Robot tools plug into an M12 panel socket on the side of the hand. This part closes the box behind the socket and carries it. The datum is the socket's centre.

- The box's rim has a 35 mm outside radius about the datum, tapering to a straight end 38 mm wide, 60 mm below it, with 7 mm corners. The rim is 8 mm wide.
- Four M3 threads in the rim: three at 30.5 mm from the datum, at 90°, 210° and 330°, and one 56 mm straight below.
- A flat rubber gasket lies between, 1 mm thick and squeezed by a fifth.
- The socket has an M12x1 thread, 5 mm long, and is tightened from outside.
- It takes the push and pull of plugs, by hand, many times a day.
- Heads must not catch sleeves or cables.
- Yearly need: 60.

The lid must stay flat on its gasket while plugs are pushed and pulled, so I make it of 6061 plate, milled, then turned over and faced. It is tumbled and anodised black.

Its outline is the box's own, so no edge stands out. At 4 mm it takes countersunk M3 heads, sunk 0.3 mm below the face, with metal left under them. But 4 mm is less than the socket's 5 mm thread. A round boss, 50 mm across and 3 mm high, brings the metal to 7 mm there, so the whole thread is held, and it stiffens the middle where the plug pushes.

The boss ends 25 mm from the datum and the three upper screws lie at 30.5 mm, which leaves their countersinks clear of it. A 1.5 mm chamfer breaks its edge. The hole for the socket and its cable is drilled 11 mm and tapped M12x1 right through; the program draws it plain, at the thread's 12 mm.

CAD program (CadQuery, mm):

```python
"""Tool box lid. The socket's centre is at x = -40, z = 156, with +z up. The underside lies at y = -79, and the outside looks toward -y."""

import math
import cadquery as cq

CLEAR = {3: 3.4, 4: 4.5, 5: 5.5, 6: 6.6, 12: 13.5}
SUNK_HEAD = {3: 6.72, 4: 8.96, 5: 11.2}  # ISO 10642
SINK = 0.3  # countersunk heads lie so far under the face
BLOCK = 55  # half width
BOX_AT, BOX_R, BOX_TAIL, BOX_TAIL_Z, BOX_DEEP = (-40, 156), 35, 19, 96, 24
BOX_CORNER = 7
BOX_WALL = 8
LID_THICK = 4
LID_BOSS_D, LID_BOSS = 50, 3
LID_CIRCLE = 61


def across(y):
    """The workplane at y, centred on the socket and looking toward -y."""
    return cq.Workplane("XZ", origin=(BOX_AT[0], y, BOX_AT[1]))


def tombstone(y, radius, half, end):
    """A circle whose tangents run to a straight end of twice half, at z = end."""
    angle = math.atan2(end, half) - math.copysign(math.acos(radius / math.hypot(half, end)), end)
    x, z = radius * math.cos(angle), radius * math.sin(angle)
    return (
        across(y)
        .moveTo(x, z)
        .lineTo(half, end)
        .lineTo(-half, end)
        .lineTo(-x, z)
        .threePointArc((0, -math.copysign(radius, end)), (x, z))
        .close()
    )


BOX_TOP = -BLOCK - BOX_DEEP
LID_FACE = across(BOX_TOP - LID_THICK)
LID_TOP = across(BOX_TOP - LID_THICK - LID_BOSS)
SCREW_HOLE = (CLEAR[3], SUNK_HEAD[3] + 2 * SINK, 90)

result = (
    tombstone(BOX_TOP, BOX_R, BOX_TAIL, BOX_TAIL_Z - BOX_AT[1])
    .extrude(LID_THICK)
    .edges("|Y").edges("<Z").fillet(BOX_CORNER)
    # boss
    .copyWorkplane(LID_FACE)
    .circle(LID_BOSS_D / 2)
    .extrude(LID_BOSS)
    .faces("<Y").edges().chamfer(LID_BOSS / 2)
    # screws
    .copyWorkplane(LID_FACE)
    .polarArray(LID_CIRCLE / 2, 90, 360, 3)
    .cskHole(*SCREW_HOLE)
    .copyWorkplane(LID_FACE)
    .pushPoints([(0, BOX_TAIL_Z + BOX_WALL / 2 - BOX_AT[1])])
    .cskHole(*SCREW_HOLE)
    # socket
    .copyWorkplane(LID_TOP)
    .pushPoints([(0, 0)])
    .hole(12)
)
```
